A bottle's cover must fly open through 170° and stay there while the bottle is tilted, when its own weight pulls it shut with about 7 N mm. The spring for this sits round the 3 mm hinge pin, in a gap of 13.2 mm between two knuckles. Measured from the pin's axis with the cover shut, the fixed lid has a shelf 6.6 mm below, and the cover has a groove 1.4 mm wide that runs 12 mm forward from the pin, near one knuckle, with its roof 2.3 mm above. It gets wet daily; 200,000 a year.

The spring must still push at the end of its travel, so it needs a low rate and plenty of preload. A torsion coil on the pin does this in the room between the knuckles.

The wire is 0.6 mm stainless spring steel, with 18.4 turns on a 4 mm mean diameter. The coil is about 12.2 mm long and has 0.2 mm of play round the pin. Its rate is 190,000 × 0.6⁴ / (64 × 4 × 18.4) = 5.2 N mm per radian. With 90° of preload it gives 8 N mm open, just above the cover's weight, and 24 N mm shut. Bending stress when shut is 32 × 24 / (π × 0.6³) = 1,130 MPa, which hard-drawn spring wire stands.

One end runs down as a straight foot to the shelf. The other runs 11 mm forward in the groove and lifts the cover by its roof. Coil and legs are bent from one wire.

The model shows the spring wound, as it stands with the cover shut. It must be coiled to its free shape, with the leg 170 + 90 = 260° further round in the opening direction: 17.7 turns on a 4.16 mm mean diameter. Coiled as drawn, it would not lift the cover at all.

The model, in CadQuery:

```python
"""Hinge spring, wound as it stands with the cover shut.

z is the pin's axis; in the lid the spring lies turned about it until the leg is level.
"""

from math import cos, radians, sin
import cadquery as cq

DECK_Z = 22
COVER_Z = DECK_Z + 0.5  # height of the pin's axis, level with the cover's lower edge
SHELF_Z = 15.9
WIRE, WIND_R, WIND_PITCH, WINDS, LEG_L, LEG_RISE = 0.6, 2, 0.63, 18, 11, 38  # the hinge pin is the coil's arbor
WRAP = 360 * WINDS + 180 - LEG_RISE
WIND_L = WIND_PITCH * WRAP / 360
FOOT_L = (COVER_Z - SHELF_Z - (WIND_R + WIRE / 2) * cos(radians(LEG_RISE))) / sin(radians(LEG_RISE))


def polar(radius, angle):
    return radius * cos(radians(angle)), radius * sin(radians(angle))


def spring_path():
    """The hinge spring's wire, about z: foot, coils, leg."""
    helix = cq.Wire.makeHelix(WIND_PITCH, WIND_L, WIND_R, center=cq.Vector(0, 0, -WIND_L / 2))
    coils = helix.Edges()[0]
    start, end = coils.startPoint(), coils.endPoint()
    foot = cq.Edge.makeLine(start - cq.Vector(0, FOOT_L, 0), start)
    leg = cq.Edge.makeLine(end, end + cq.Vector(*polar(LEG_L, WRAP + 90), 0))
    return cq.Wire.assembleEdges([foot, coils, leg])


path = spring_path()
result = (
    cq.Workplane("ZX", origin=(WIND_R, -FOOT_L, -WIND_L / 2))
    .circle(WIRE / 2)
    .sweep(path, transition="transformed")
)
```
